- Back and right-hand walls of the bin into which a claw machine drops its prizes.
- Datum: machine centre, x right, y back; z = 0 on the steel floor.
- Chute hole overhead at z 334: x −190 to −54, y −198 to −56.
- A separate left wall, outside at x −210, laps 16 mm behind the back wall. A lintel 158 wide spans the walls at y −249, from z 214 up.
- The flap swings inward, 180 long, about y −247, z 213. A 145 mm ball, more than the chute hole passes, must lie clear of it.
- Skin: front wall's inner face y −252 up to z 212, y −278 or further forward from there to z 290, then in to y −256 at the top; floor forward of y −226; underside of top z 331.
- Coin way from x −27 rightward; circuit board from y 58 back.
- Prize sensor looks in at y −127, z 271.5; lens 8, fixings 15 either side.
- Floor fixings, 2.9 mm: (−175, 48), (−85, 48), (−40, −190).
- Falling toys of 0.2 kg, and hands. 600 a year.

The flap decides the depth. With the back wall at y = 38, a 145 mm ball against it stays about 2 mm outside the flap's swing. The right wall's outer face at x = −50 keeps the bin wider than the chute hole above, so nothing catches on the way down.

Both walls are one blank of 0.8 mm DC01, laser cut and folded once at the upright corner. Toys and hands ask for no more thickness, and the fold stiffens both walls. The left wall and the lintel are welded in before coating.

Two feet, 16 mm wide, turn outward under the walls. The screws thus sit outside the bin, where no hand or prize meets them, and short of the coin way and the board.

The front edge is stepped to clear the skin's floor, its recessed front and its top. A 10 mm hole with two 3.4 mm holes takes the sensor.

The model, in CadQuery:

```python
"""Prize liner."""

import math

import cadquery as cq

DOWN = (0, 0, -1)
RIGHT = (1, 0, 0)
BACK = (0, 1, 0)
BOTH = (-1, 1)
THIN = 0.8
SHEET = 1.5
CLEAR_M3 = 3.4
PLINTH_Z = 32
TUBE = 40
PLINTH_TOP = PLINTH_Z + TUBE
PAN_TOP = PLINTH_TOP + SHEET
LINER_LEFT, LINER_RIGHT, LINER_FRONT, LINER_BACK, LINER_TOP, LINER_FOOT = -210, -50, -276, 38, 396, 16
LINER_X = (LINER_LEFT + LINER_RIGHT) / 2
LINER_SCREWS = [(LINER_X - 45, LINER_BACK + 10), (LINER_X + 45, LINER_BACK + 10), (LINER_RIGHT + 10, -190)]
SENSOR_Y, SENSOR_Z, SENSOR_PITCH = -127, 345, 30
FLAP_BACK = -249


def flange(edge, out, rise, length, height, t):
    """A square flange. edge: the middle of the line where the flat's outer face ends; height: outside."""
    s = math.sqrt(0.5)
    plane = cq.Plane(origin=edge, xDir=out, normal=cq.Vector(out).cross(cq.Vector(rise)))
    return (
        cq.Workplane(plane)
        .moveTo(0, 0)
        .threePointArc((2 * t * s, 2 * t * (1 - s)), (2 * t, 2 * t))
        .lineTo(2 * t, height)
        .lineTo(t, height)
        .lineTo(t, 2 * t)
        .threePointArc((t * s, 2 * t - t * s), (0, t))
        .close()
        .extrude(length / 2, both=True)
    )


def holes(d, points, plane="XY", origin=(0, 0, 0), reach=6):
    """Cutters for holes that reach so far to each side of the points."""
    return cq.Workplane(plane, origin=origin).pushPoints(points).circle(d / 2).extrude(reach, both=True)


def liner_wall(foot):
    top = LINER_TOP - PAN_TOP
    wall = (
        cq.Workplane("XY", origin=(0, 0, foot))
        .moveTo(LINER_LEFT + 2 * THIN, LINER_BACK)
        .lineTo(LINER_RIGHT - 2 * THIN, LINER_BACK)
        .tangentArcPoint((LINER_RIGHT, LINER_BACK - 2 * THIN), relative=False)
        .lineTo(LINER_RIGHT, LINER_FRONT)
        .lineTo(LINER_RIGHT - THIN, LINER_FRONT)
        .lineTo(LINER_RIGHT - THIN, LINER_BACK - 2 * THIN)
        .tangentArcPoint((LINER_RIGHT - 2 * THIN, LINER_BACK - THIN), relative=False)
        .lineTo(LINER_LEFT + 2 * THIN, LINER_BACK - THIN)
        .close()
        .extrude(top - foot)
    )
    jamb, back = FLAP_BACK - 2, LINER_BACK + LINER_FOOT
    side = [(jamb, 19), (-224, 19), (-224, 0), (back, 0), (back, top), (-225, top), (LINER_FRONT, top - 50), (LINER_FRONT, top - 90), (jamb, top - 110)]
    # clears the shell's floor, recess and step
    return wall.intersect(cq.Workplane("YZ").polyline(side).close().extrude(300, both=True))


right, foot = LINER_RIGHT - THIN / 2, 2 * THIN
sensor = (right, SENSOR_Y, SENSOR_Z - PAN_TOP)
result = (
    liner_wall(foot)
    .union(flange((LINER_X, LINER_BACK - THIN, foot), DOWN, BACK, 140, LINER_FOOT, THIN))
    .union(flange((LINER_RIGHT - THIN, -140, foot), DOWN, RIGHT, 150, LINER_FOOT, THIN))
    .cut(holes(CLEAR_M3, LINER_SCREWS))
    .cut(holes(10, [(0, 0)], "YZ", sensor))
    .cut(holes(CLEAR_M3, [(s * SENSOR_PITCH / 2, 0) for s in BOTH], "YZ", sensor))
)
```
